Between a toy robot's torso and each of its arms sits a small link; left and right together make 200,000 a year. Its datum is the axis about which the arm lifts sideways, a pin 5.0 mm across in a gap 5.2 mm wide between two cheeks. At right angles to that pin, 20.2 mm inboard of it, is the mouth of the torso's socket. This is a slit bore for a peg 6.4 mm across and 7 deep, tapered by 0.5 degrees a side. Two opposite flats in it stand 0.08 mm into the peg and grip it by friction, and one of them carries a bead 0.06 mm high at 4.7 mm from the mouth. The arm must turn all round in the socket, lift through 142 degrees on the pin, and hold 0.013 N m about either axis. A child has to be able to pull it out with less than 30 N and push it back.

Both joints must hold by friction, but only one comes apart. The peg is 6.4 mm across with a groove 0.25 mm deep, placed to receive the socket's bead. The ramps on each side of the groove let it click out as well as in. I expect about 18 N, to be tested.

At the other end is an eye, 5 mm thick and 9.8 across, slit outward. Two flats stand 0.12 mm into the pin, a firm nip, because this joint carries the whole arm and stays together for good.

ABS gives the eye its spring. To keep sections even, a slide cores the peg to 2.6 mm, which leaves walls of 1.9, and the 7 mm thick shank is hollowed from one face down to a 1.4 mm floor. The shank is the same above and below its axis, so one shape turned over serves both shoulders and needs one mould.

The part in CadQuery (millimetres):

```python
"""Shoulder link."""

import math
import cadquery as cq

WALL = 1.4
DRAFT = 1.0
CORE_DRAFT = 0.6  # bosses, ribs and bores
LEAD = 0.3  # lead-in chamfer of pegs and sockets
SNUG, SLIT, FLAT_ANGLE = 0.05, 1.0, 55  # the bore is SNUG over the pin; the flats lie either side of the slit
FIRM_NIP = 0.12  # of the ankle and the shoulder's fold, which hold much weight
CATCH, CATCH_LAND, CATCH_RAMP = 0.25, 0.3, 0.9  # groove of the limbs' couplings
TROUGH_HALF = 8.2
ARM_PEG_D = 6.4
ARM_PEG_L = 7.0
ARM_CORE_D = 2.6
ARM_CATCH = 4.7
MOUNT_X = TROUGH_HALF + ARM_PEG_L
FOLD_X = 35.4
LINK_ROOT_H, LINK_H, LINK_T, LINK_EYE_T, FOLD_PIN_D = 7.6, 10.2, 7.0, 5.0, 5.0


def outline(y, half):
    """A polygon across y, symmetric in z, whose corners (x, half height, radius) are rounded."""
    corners = [(x, -z, r) for x, z, r in half] + [(x, z, r) for x, z, r in reversed(half)]
    count = len(corners)
    points = [cq.Vector(x, z, 0) for x, z, _ in corners]
    ways = [(points[(k + 1) % count] - points[k]).normalized() for k in range(count)]
    reach = [c[2] * math.tan(ways[k - 1].getAngle(ways[k]) / 2) for k, c in enumerate(corners)]
    start = points[0] + ways[0] * reach[0]
    wire = cq.Workplane("XZ", origin=(0, y, 0)).moveTo(start.x, start.y)
    for k in [*range(1, count), 0]:
        into = points[k] - ways[k - 1] * reach[k]
        out = points[k] + ways[k] * reach[k]
        wire = wire.lineTo(into.x, into.y).tangentArcPoint((out.x, out.y), relative=False)
    return wire.close()


def catch_profile(depth):
    """Steps (along, depth) of a coupling's groove."""
    return [(-CATCH_LAND / 2 - CATCH_RAMP, 0), (-CATCH_LAND / 2, depth), (CATCH_LAND / 2, depth), (CATCH_LAND / 2 + CATCH_RAMP, 0)]


def plug(root, groove, tip, d):
    """A coupling peg along -x, d across at its root and tapered like its socket, whose bead snaps into the groove."""
    steps = [
        (root + 1, -LEAD),
        (root, -LEAD),
        (root - LEAD, 0),
        *((groove - h, depth) for h, depth in catch_profile(CATCH)),
        (tip + CATCH_RAMP, 0),
        (tip, 0.4),
    ]
    profile = [(h, d / 2 - depth - abs(h - root) * math.tan(math.radians(0.5))) for h, depth in steps]
    return (
        cq.Workplane("XY")
        .transformed(rotate=(math.degrees(0.4), 0, 0))
        .polyline([(root + 1, 0), *profile, (tip, 0)])
        .close()
        .revolve(360, (0, 0), (1, 0))
    )


def slit_eye(mouth, end, d, reach, nip):
    """The bore along y for a pin of diameter d, slit towards +x as far as reach. Its flats press on the pin."""
    length = end - mouth
    plane = cq.Workplane("XZ", origin=(0, end, 0))
    hole = plane.circle((d + SNUG) / 2).extrude(length)
    for angle in (FLAT_ANGLE, -FLAT_ANGLE):
        chord = (
            cq.Workplane("XZ", origin=(0, end, 0))
            .transformed(rotate=(0, 0, angle))
            .moveTo(d / 2 - nip, -d / 2)
            .rect(d / 2 + nip, d, centered=False)
            .extrude(length)
        )
        hole = hole.cut(chord)
    lead_in = (
        cq.Workplane("XY")
        .polyline([
            (0, mouth - 0.05),
            ((d + SNUG) / 2 + LEAD, mouth - 0.05),
            (d / 2 - 0.2, mouth + LEAD + 0.2),
            (0, mouth + LEAD + 0.2),
        ])
        .close()
        .revolve(360, (0, 0), (0, 1))
    )
    slit = (
        cq.Workplane("XZ", origin=(0, end, 0))
        .moveTo(0, -SLIT / 2)
        .rect(reach, SLIT, centered=False)
        .extrude(length)
    )
    return hole.union(lead_in).union(slit)


def make_shoulder_link():
    """From the fold axis; its peg plugs into the frame."""
    root = MOUNT_X - FOLD_X
    shank = [(root, LINK_ROOT_H / 2, 0.8), (-8, LINK_H / 2, 6), (-4.4, LINK_H / 2, 1.2)]

    # the pocket's outline lies 1.7 inside the shank's
    rim = 1.7
    slope = math.atan2((LINK_H - LINK_ROOT_H) / 2, -8 - root)
    hollow = [
        (root + rim, LINK_ROOT_H / 2 + rim * math.tan(slope) - rim / math.cos(slope), 0.3),
        (-8 + rim * math.tan(slope / 2), LINK_H / 2 - rim, 6 - rim),
        (-4.4 - rim, LINK_H / 2 - rim, 0.3),
    ]

    eye = outline(0, [(-8, 4.9, 4.8), (4.9, 4.9, 4.8)]).extrude(LINK_EYE_T / 2, taper=DRAFT)
    link = (
        outline(0, shank)
        .extrude(LINK_T / 2, taper=DRAFT)
        .faces("<Y")
        .edges()
        .fillet(1)
        .union(eye)
        .mirror("XZ", union=True)
    )
    link = link.cut(outline(LINK_T / 2, hollow).extrude(LINK_T - WALL, taper=DRAFT))
    link = link.union(plug(root, root - ARM_CATCH, root - ARM_PEG_L + 0.1, ARM_PEG_D))
    core = (
        cq.Workplane("YZ", origin=(root - ARM_PEG_L, 0, 0))
        .circle(ARM_CORE_D / 2)
        .extrude(ARM_PEG_L + 0.4, taper=CORE_DRAFT)
    )
    link = link.cut(core)
    return link.cut(slit_eye(-LINK_EYE_T / 2, LINK_EYE_T / 2 + 0.1, FOLD_PIN_D, 6, FIRM_NIP))


result = make_shoulder_link()
```
